A handling robot stands on top of an injection press, on a single steel column. This part joins the column to the press.

Datum: the centre of the hole pattern, on the platen's top.

- The platen has four M20 threads, 280 mm apart in x and 210 mm in y.
- The column is a square tube, 180 mm outside with a 5 mm wall, upright on the datum. It is closed at its top.
- The platen ends 160 mm in front of the datum in y.
- Worst load: a tipping moment of 7.2 kN m along x when the robot runs into an end stop, with 2.7 kN of weight and a twist of 5 kN m about the column.
- The column must stand square on the platen once everything is joined.
- 150 a year.

The moment decides the thickness. Across 280 mm, 7.2 kN m pulls on one pair of screws with 25.7 kN. They sit 50 mm outside the column's wall, so the plate bends there with 1.29 kN m. A section 270 wide and 19.5 thick carries that at 75 MPa, about a third of what S235 yields at.

S235 also welds readily to the column. The plate is laser cut to 340 × 270 with 15 mm corners, which keeps it 25 mm inside the platen's edge. The four holes are 22 mm, so the screws find their threads.

Welding pulls a plate hollow, so the underside is ground afterwards. A 20 mm hole in the middle vents the column, which would otherwise be shut at both ends during welding. The edges are broken by 0.25 mm.

CAD program (CadQuery, mm):

```python
"""Riser foot."""

import cadquery as cq

EDGE_BREAK = 0.25  # brushed on: the laser-cut blank is too large for the tumbler
FOOT, FOOT_HOLES, FOOT_HOLE_D = (340, 270, 19.5), (280, 210), 22  # M20 on the EUROMAP 18 grid
VENT_D = 20


def break_edges(sheet, size):
    """Breaks the cut edges on both faces of a sheet. With size 0 they stay as the laser leaves them."""
    return sheet.faces("|Z").edges().chamfer(size) if size else sheet


foot = (
    cq.Workplane("XY")
    .box(*FOOT, centered=(True, True, False))
    .edges("|Z")
    .fillet(15)
    .faces(">Z")
    .workplane(origin=(0, 0, FOOT[2]))
    .rarray(*FOOT_HOLES, 2, 2)
    .hole(FOOT_HOLE_D)
    .faces(">Z")
    .workplane(origin=(0, 0, FOOT[2]))
    .hole(VENT_D)
)

result = break_edges(foot, EDGE_BREAK)
```
